This part carries the front bearing of a 200 W servo motor and bolts the motor to its machine. Datum: centre of the mounting face, z toward the machine.

- Machine: 60 mm square face, 50 H7 bore for a 3 mm pilot, M5 screws on a 70 mm circle, on the diagonals.
- Housing: front face at z -8.5, bore 54 mm, M3 threads at (17, -26.6) and every 90 degrees on.
- Bearing: 32 mm outside, z -14.2 to -5.2, inner ring 20.4 mm across. Its outer ring must slide under a wave washer that works in 1.5 mm.
- Shaft seal: 24 mm outside, z -2.2 to 2.8.
- The potted winding starts at z -14.8.

The bearing brings 309 N radially, the motor 1.91 N m of reaction. Coolant must not enter at the housing joint. We need 50,000 a year.

Two bores and two spigots must share one axis, while most of the rest can stay as cast. At this volume that means a die casting in A380, turned on both sides.

The pilot is 49.99 mm across. The rear spigot is 53.94 mm, 6 mm long, and ends at z -14.5, just short of the winding. It carries an O-ring groove 2 mm wide. The bearing bore runs on to z -3.7, which leaves the washer its 1.5 mm. A 21 mm hole behind the seal clears the inner ring.

Ring-shaped pockets from both sides leave walls of about 3 to 3.7 mm round seal and bearing, so no thick lumps shrink there. Under the O-ring groove about 2 mm remains.

The M3 heads sit in notches 4.5 mm deep. Head and lock washer take 3.7 mm, so they stay under the mounting face. The ears for the M5 screws are 7.5 mm thick. Outer faces have 1.5 degrees of draft, cored ones 3.5.

CAD program (CadQuery, mm):

```python
"""Flange. Front shield. Origin: the middle of the mounting face."""

import math
import cadquery as cq

FRAME = 60
RELIEF = 20.2  # from the axis to the walls of the corner reliefs, which clear an M5 socket head by 0.3
RELIEF_R = 4.3
EDGE_R = 3
FLANGE_T = 8.5
LOBE = (17, 26.6)  # a frame screw: along its side, and out from the axis
NOTCH_R = 3.5
NOTCH_DEPTH = 4.5
STOCK = 0.4
OUTER_DRAFT = 1.5
INNER_DRAFT = 3.5
CAST_R = 1
LEAD_IN = 0.4
SEAL_LEAD = (0.3, 0.8)  # 20 degree mouth for rubber: radial, axial
SLIP = 0.06  # H7/f7 on the rear spigot
H6 = 0.01  # under size, on the pilot
CLEARANCE = {2.5: 2.9, 3: 3.4}
EAR_T = 7.5
FLANGE_R = 4
PILOT_D = 50 - H6
PILOT_H = 3
BOLT_CIRCLE = 70
BOLT_HOLE = 5.5
PILOT_GROOVE = (31, 44, -1.2)  # inner and outer diameter, floor
FLANGE_GROOVE = (39.4, 46.8, -4.2)
FLANGE_SPIGOT = 6
WEB_BORE = 21  # clears the bearing's inner ring
FRONT_BEARING = (15, 32, 9)  # 6002: bore, outside, width
LIP_SEAL = (14, 24, 5)
SEAL_FLOOR = PILOT_H - LIP_SEAL[2] - 0.2
SPRING_FLOOR = SEAL_FLOOR - 1.5
GROOVE_W = 2
GROOVE_DEPTH = 1.2
GROOVE_AT = 2  # from the joint's face to the middle of the groove
STATOR_D = 54


def polar(radius, angle):
    return radius * math.cos(math.radians(angle)), radius * math.sin(math.radians(angle))


def turned(point, angle):
    """A point (x, y), turned about the origin."""
    c, s = polar(1, angle)
    return point[0] * c - point[1] * s, point[0] * s + point[1] * c


QUARTERS = (0, 90, 180, 270)
FRAME_SCREWS = [turned((LOBE[0], -LOBE[1]), a) for a in QUARTERS]
BOLT_HOLES = [polar(BOLT_CIRCLE / 2, 45 + a) for a in QUARTERS]


def revolved(corners):
    """Corners (radius, z), revolved about Z."""
    return cq.Workplane("XZ").polyline(corners).close().revolve(360, (0, 0, 0), (0, 1, 0))


def cast_groove(bore, outside, floor, mouth):
    """A ring of the die: its diameters hold at the floor, and it widens to the mouth."""
    lean = abs(floor - mouth) * math.tan(math.radians(INNER_DRAFT))
    ring = revolved([(outside / 2 + lean, mouth), (outside / 2, floor), (bore / 2, floor), (bore / 2 - lean, mouth)])
    return ring.faces("<Z" if floor < mouth else ">Z").edges().fillet(CAST_R)


def seat(diameter, mouth, floor, lead=(LEAD_IN, LEAD_IN)):
    """A bore with a lead-in at its mouth."""
    r, way = diameter / 2, math.copysign(1, floor - mouth)
    return revolved([(0, mouth), (r + lead[0], mouth), (r, mouth + way * lead[1]), (r, floor), (0, floor)])


def frame_section():
    corner = [(FRAME / 2, RELIEF), (RELIEF, RELIEF), (RELIEF, FRAME / 2)]
    points = [turned(c, a) for a in QUARTERS for c in corner]
    inside = RELIEF + 0.5
    return (
        cq.Sketch()
        .polygon(points + points[:1])
        .vertices(">X or <X or >Y or <Y")
        .fillet(EDGE_R)
        .reset()
        .vertices(cq.selectors.BoxSelector((-inside, -inside, -1), (inside, inside, 1)))
        .fillet(RELIEF_R)
        .reset()
    )


rear = -FLANGE_T - FLANGE_SPIGOT

ears = (
    cq.Workplane("XY", origin=(0, 0, -EAR_T))
    .placeSketch(cq.Sketch().rect(FRAME, FRAME).vertices().fillet(FLANGE_R).reset())
    .extrude(EAR_T, taper=OUTER_DRAFT)
)
frame = (
    cq.Workplane("XY", origin=(0, 0, -EAR_T))
    .placeSketch(frame_section())
    .extrude(EAR_T - FLANGE_T, taper=OUTER_DRAFT)
)
pilot = cq.Workplane("XY").circle(PILOT_D / 2).extrude(PILOT_H).faces(">Z").chamfer(LEAD_IN)
spigot = (
    cq.Workplane("XY", origin=(0, 0, rear))
    .circle((STATOR_D - SLIP) / 2)
    .extrude(FLANGE_SPIGOT)
    .faces("<Z")
    .chamfer(LEAD_IN)
)
o_ring_groove = (
    cq.Workplane("XY", origin=(0, 0, -FLANGE_T - GROOVE_AT - GROOVE_W / 2))
    .circle((STATOR_D + 1) / 2)
    .circle(STATOR_D / 2 - GROOVE_DEPTH)
    .extrude(GROOVE_W)
)

flange = (
    ears.union(frame)
    .union(pilot)
    .union(spigot.cut(o_ring_groove))
    .cut(cast_groove(*PILOT_GROOVE, PILOT_H))
    .cut(cast_groove(*FLANGE_GROOVE, rear))
    .cut(seat(LIP_SEAL[1], PILOT_H, SEAL_FLOOR, SEAL_LEAD))
    .cut(seat(FRONT_BEARING[1], rear, SPRING_FLOOR))
)

# round-ended slots about the frame screws, open toward the sides
for angle in QUARTERS:
    x, y = turned((LOBE[0], -LOBE[1] - 2 * NOTCH_R), angle)
    notch = (
        cq.Workplane("XY", origin=(x, y, STOCK))
        .slot2D(6 * NOTCH_R, 2 * NOTCH_R, angle + 90)
        .extrude(-NOTCH_DEPTH - STOCK, taper=INNER_DRAFT)
    )
    flange = flange.cut(notch)

result = (
    flange.copyWorkplane(cq.Workplane("XY", origin=(0, 0, PILOT_H)))
    .hole(WEB_BORE)
    .pushPoints(BOLT_HOLES)
    .hole(BOLT_HOLE)
    .pushPoints(FRAME_SCREWS)
    .hole(CLEARANCE[3])
)
```
